- Sliding jaw base of a lathe chuck, wedge-driven, with a replaceable top jaw. 9,000 a year.
- Sizes in mm; axis x = 0, chuck face z = 0; jaw open.
- Guideway: throat 35, rear edges chamfered 2; behind it 56.4 wide, z -20 to -35; then a channel 31 wide to -38.5, or to -43 inside x 82. Rim radius 105.
- Plunger: radius 66, z -32 to -69, collar radius 37 to -25; moves 16 rearward, the jaw 3.7 inward. Its wedge groove: floor x 36 at z -32, leaning 13° outward to the rear; 10 deep, 30.4 flat width, neck 14.4 with 2 chamfers.
- Top jaw: 1.5 x 60° serrations, 14 slot; T-nut head 20.5 x 6.5, shoulders at z -9.5.
- Cover underside: z -9.3, out to x 34.4.
- Sprung 8 mm ball below, x 92; at assembly the jaw slides outward over it.
- M6 grease nipple, 10 high; coupler needs 17.
- Hook load 35 kN; chips, coolant.

A hook that slides under 35 kN needs a hard skin and a tough core: 20MnCr5, milled from bar, case hardened and ground on its working faces.

The hook's head is 30 x 10 mm on a 14 mm web. With the jaw closed, 15.4 mm of its length still bears, on two strips 5.8 mm wide: 207 MPa, with two grease holes taken off. An R20 gusset backs the hook against bending, and the roots of head and rails have R2, which the chamfers opposite clear.

The rails are 56 mm wide and 15 mm thick, thinning to 7 mm where the plunger's lips need room. The T-slot ends blind, leaving a 4.5 mm wall at the toe that shuts chips out of the wedge.

The nipple sits 1 mm below the outer end in a 17 mm recess. Drillings lead its grease to both rails and through the head to the gripping faces. A small ramp under the outer end pushes the ball down at assembly.

CAD program (CadQuery, mm):

```python
"""Master jaw. Its origin is the middle of the body's face, with the jaw open."""

from math import cos, radians, tan
import cadquery as cq

EDGE = 1
PLAY = 0.04  # ground sliding fits
PITCH = {4: 0.7, 5: 0.8, 6: 1, 8: 1.25, 10: 1.5, 12: 1.75}  # ISO metric coarse
DRILL_POINT = 140
WEDGE_ANGLE = 13
SLOPE = tan(radians(WEDGE_ANGLE))
WEDGE_X = 36  # groove floor at the plunger's shoulder
HEAD_W, HEAD_T, WEB_W = 30, 10, 14
ROOT_R = 2  # at the roots of the hook's head and of the rails; the lips that bear there are chamfered as much
CAVITY_Z = -32
JAW_W, JAW_END_X = 35, 104.5
RAIL_W, RAIL_FRONT_Z, RAIL_BACK_Z, RAIL_BEVEL = 56, -20, -35, 2
KEEL_W, KEEL_Z = HEAD_W, -38
SLOT_W, TEE_W, TEE_TOP_Z, TEE_FLOOR_Z = 14, 21.5, -9.5, -16.5  # 8 inch jaw standard: slot 14
TEE_END_X = 37.5  # the slot is blind, so that the toe shuts the wedge off from chips
TOOTH_PITCH, TOOTH_ANGLE, TOOTH_DEPTH = 1.5, 60, 1.05  # 8 inch jaw standard: 1.5 x 60 degrees
MASTER_TEETH, MASTER_TOP_Z = 44, 1.8
SHOULDER_X = JAW_END_X - MASTER_TEETH * TOOTH_PITCH
TOE_X, TOE_Z, TOE_CHAMFER = 33, CAVITY_Z + 0.5, 3  # inner end, under the cover
HOOK_Z, WEB_X, GUSSET_R = -66, 57, 20
TIP_Z = HOOK_Z + 3  # from here both wedge faces taper by EDGE, to lead the hook into its groove
RELIEF_X, RELIEF_Z, RELIEF_R = 69, -27, 4.2  # room for the plunger's lips
NIPPLE_Z, NIPPLE_SINK_D, NIPPLE_SINK_DEPTH, NIPPLE_M, NIPPLE_DEPTH = -27.5, 17, 11, 6, 7
GREASE_X, GREASE_END_X = 80, 73
PLUG_M = 4
PLUG_DEPTH = 7
RAIL_OUTLET_D, RAIL_OUTLET_Y = 3.5, 22.5
GROOVE_Y, GROOVE_W, GROOVE_DEPTH, GROOVE_R = 23.5, 2, 0.6, 6
FRONT_GROOVE_X, BACK_GROOVE_X = (41, 96), (76, 95)
FEED_Z, FEED_ANGLE, FEED_D, FEED_L = -53, 36, 4.5, 43  # the plunger covers this level of the hook all through its stroke
WEDGE_OUTLET_D, WEDGE_OUTLET_Y, WEDGE_GROOVE_L = 2.5, 12, 27
TICK_X, TICK_L, TICK_DEPTH = JAW_END_X - 7.5 * TOOTH_PITCH, 5, 0.3
STEADY_X = 92
RAMP_L, RAMP_H = 2, 1  # the keel's end rides onto the ball


def mirrored(half):
    return half + [(-u, v) for u, v in reversed(half)]


def core_d(m):
    return round(m - PITCH[m] + 0.01, 1)


def point_length(d):
    return d / 2 / tan(radians(DRILL_POINT / 2))


def drilled(d, depth):
    profile = [(0, 0), (d / 2, 0), (d / 2, -depth), (0, -depth - point_length(d))]
    return cq.Workplane("XZ").polyline(profile).close().revolve(360, (0, 0, 0), (0, 1, 0))


def serration(teeth):
    """V-grooves across the jaw's top, from its outer end toward -x."""
    half = TOOTH_DEPTH * tan(radians(TOOTH_ANGLE / 2))
    grooves = (
        cq.Sketch()
        .push([(-k * TOOTH_PITCH, 0) for k in range(teeth)])
        .polygon([(-half, 0), (0, -TOOTH_DEPTH), (half, 0), (-half, 0)])
    )
    return (
        cq.Workplane("XZ", origin=(JAW_END_X, 0, MASTER_TOP_Z))
        .placeSketch(grooves)
        .extrude(JAW_W / 2, both=True)
    )


def tick():
    """A V-line in the jaw's flank, from the top down to a round end."""
    end = cq.Solid.makeCone(
        TICK_DEPTH, 0, TICK_DEPTH,
        cq.Vector(TICK_X, -flank, MASTER_TOP_Z - TICK_L), cq.Vector(0, 1, 0),
    )
    return (
        cq.Workplane("XY", origin=(TICK_X, -flank, MASTER_TOP_Z))
        .polyline([(-TICK_DEPTH, 0), (0, TICK_DEPTH), (TICK_DEPTH, 0)])
        .close()
        .extrude(-TICK_L)
        .union(end)
    )


def wedge_x(z, above=0):
    """Where the plane that lies so far above the wedge groove's floor crosses level z."""
    return WEDGE_X + (CAVITY_Z - z) * SLOPE + above / cos(radians(WEDGE_ANGLE))


def hook_inner(z):
    return wedge_x(z, PLAY / 2)


def hook_outer(z):
    return wedge_x(z, HEAD_T - PLAY / 2)


def on_hook(y, angle=WEDGE_ANGLE):
    """A place of the hook's inner face where grease arrives; its -z runs into the jaw, rising by the angle."""
    return cq.Location((hook_inner(FEED_Z), y, FEED_Z), (0, 1, 0), -90 - angle)


def master_jaw_plan():
    """Half of the outline round the rails, from the outer end to the toe."""
    return [(JAW_END_X, JAW_W / 2), (JAW_END_X - RAIL_BEVEL, RAIL_W / 2),
            (TOE_X + TOE_CHAMFER, RAIL_W / 2), (TOE_X, RAIL_W / 2 - TOE_CHAMFER)]


def lip_room():
    """What is cut away on one side of the hook's web, for a lip of the plunger."""
    return (
        cq.Workplane("XZ", origin=(0, -WEB_W / 2, 0))
        .polyline([(hook_outer(RELIEF_Z), RELIEF_Z), (hook_outer(TIP_Z), TIP_Z), (hook_outer(HOOK_Z) - EDGE, HOOK_Z),
                   (RELIEF_X, HOOK_Z), (RELIEF_X, RELIEF_Z)])
        .close()
        .extrude(RAIL_W / 2)
        .edges("|Y and >Z")
        .fillet(RELIEF_R)
        .faces(">Y")
        .edges("not <Z")
        .fillet(ROOT_R)
    )


flank, front, back = (JAW_W - PLAY) / 2, RAIL_FRONT_Z - PLAY / 2, RAIL_BACK_Z + PLAY / 2
jaw = (
    cq.Workplane("YZ", origin=(TOE_X, 0, 0))
    .polyline(mirrored([(KEEL_W / 2, KEEL_Z), (KEEL_W / 2, back), (RAIL_W / 2, back), (RAIL_W / 2, front),
                        (flank, front), (flank, MASTER_TOP_Z)]))
    .close()
    .extrude(JAW_END_X - TOE_X)
    .edges("|X")
    .filter(lambda e: abs(e.Center().z - front) < EDGE and abs(e.Center().y) < JAW_W / 2)
    .fillet(ROOT_R)
)
jaw = jaw.cut(
    cq.Workplane("XY", origin=(TOE_X, 0, TEE_TOP_Z))
    .box(JAW_END_X - TOE_X, SLOT_W, MASTER_TOP_Z - TEE_TOP_Z, centered=(False, True, False))
)

# bevelled rail ends
jaw = jaw.intersect(
    cq.Workplane("XY")
    .polyline(master_jaw_plan() + [(x, -y) for x, y in reversed(master_jaw_plan())])
    .close()
    .extrude(-HOOK_Z, both=True)
)
jaw = jaw.cut(
    cq.Workplane("XY", origin=(JAW_END_X, 0, TEE_FLOOR_Z))
    .slot2D(2 * (JAW_END_X - TEE_END_X), TEE_W)
    .extrude(TEE_TOP_Z - TEE_FLOOR_Z)
)

# toe, inner wedge face, step under the cover, ramp
for outline in (
    [(0, TOE_Z), (0, HOOK_Z), (WEB_X, HOOK_Z), (WEB_X, TOE_Z)],
    [(0, 0), (0, HOOK_Z), (hook_inner(HOOK_Z), HOOK_Z), (hook_inner(0), 0)],
    [(0, MASTER_TOP_Z), (0, TEE_TOP_Z), (SHOULDER_X, TEE_TOP_Z), (SHOULDER_X, MASTER_TOP_Z)],
    [(JAW_END_X - RAMP_L, KEEL_Z), (JAW_END_X, KEEL_Z), (JAW_END_X, KEEL_Z + RAMP_H)],
):
    jaw = jaw.cut(cq.Workplane("XZ").polyline(outline).close().extrude(RAIL_W / 2, both=True))

hook = (
    cq.Workplane("XZ")
    .polyline([(hook_inner(TOE_Z), TOE_Z), (hook_inner(TIP_Z), TIP_Z), (hook_inner(HOOK_Z) + EDGE, HOOK_Z),
               (WEB_X, HOOK_Z), (WEB_X, KEEL_Z), (STEADY_X, KEEL_Z), (STEADY_X, TOE_Z)])
    .close()
    .extrude(HEAD_W / 2, both=True)
    .edges("|Y")
    .edges(cq.selectors.NearestToPointSelector((WEB_X, 0, KEEL_Z)))
    .fillet(GUSSET_R)
)
room = lip_room()
jaw = jaw.union(hook).cut(room).cut(room.mirror("XZ"))
jaw = jaw.cut(serration(MASTER_TEETH + 1)).cut(tick())

# grease way from the nipple
nipple = (JAW_END_X, 0, NIPPLE_Z)
jaw = (
    jaw.cut(cq.Workplane("YZ", origin=nipple).circle(NIPPLE_SINK_D / 2).extrude(-NIPPLE_SINK_DEPTH))
    .cut(cq.Workplane("YZ", origin=nipple).circle(NIPPLE_M / 2).extrude(-NIPPLE_SINK_DEPTH - NIPPLE_DEPTH))
    .cut(drilled(core_d(NIPPLE_M), JAW_END_X - GREASE_END_X).val().moved(cq.Location(nipple, (0, 1, 0), 90)))
)

# across to the rails, and out into their fronts and backs
jaw = jaw.cut(
    cq.Workplane("XZ", origin=(GREASE_X, 0, NIPPLE_Z)).circle(core_d(PLUG_M) / 2).extrude(RAIL_W / 2, both=True)
)
for side in (-1, 1):
    jaw = jaw.cut(
        cq.Workplane("XZ", origin=(GREASE_X, side * RAIL_W / 2, NIPPLE_Z))
        .circle(PLUG_M / 2)
        .extrude(side * PLUG_DEPTH)
    )
jaw = jaw.cut(
    cq.Workplane("XY")
    .pushPoints([(GREASE_X, side * RAIL_OUTLET_Y) for side in (-1, 1)])
    .circle(RAIL_OUTLET_D / 2)
    .extrude(HOOK_Z)
)
jaw = jaw.cut(
    cq.Workplane("XY", origin=(0, 0, front))
    .pushPoints([(sum(FRONT_GROOVE_X) / 2, side * GROOVE_Y) for side in (-1, 1)])
    .slot2D(FRONT_GROOVE_X[1] - FRONT_GROOVE_X[0] + GROOVE_W, GROOVE_W)
    .extrude(-GROOVE_DEPTH)
)
for side in (-1, 1):
    jaw = jaw.cut(
        cq.Workplane("XZ", origin=(sum(BACK_GROOVE_X) / 2, side * GROOVE_Y, back + GROOVE_DEPTH - GROOVE_R))
        .slot2D(BACK_GROOVE_X[1] - BACK_GROOVE_X[0] + 2 * GROOVE_R, 2 * GROOVE_R)
        .extrude(GROOVE_W / 2, both=True)
    )

# down to the inner wedge face, and across it
jaw = jaw.cut(
    drilled(FEED_D, EDGE + FEED_L).val().moved(on_hook(0, FEED_ANGLE) * cq.Location((0, 0, EDGE)))
)
groove_centre = (on_hook(0) * cq.Location((0, 0, GROOVE_R - GROOVE_DEPTH))).toTuple()[0]
jaw = jaw.cut(
    cq.Workplane("XZ", origin=groove_centre).circle(GROOVE_R).extrude(WEDGE_GROOVE_L / 2, both=True)
)

# through the head, to the gripping faces
for side in (-1, 1):
    jaw = jaw.cut(
        cq.Workplane(cq.Plane(on_hook(side * WEDGE_OUTLET_Y)))
        .circle(WEDGE_OUTLET_D / 2)
        .extrude(-(HEAD_T + EDGE))
    )

result = jaw
```
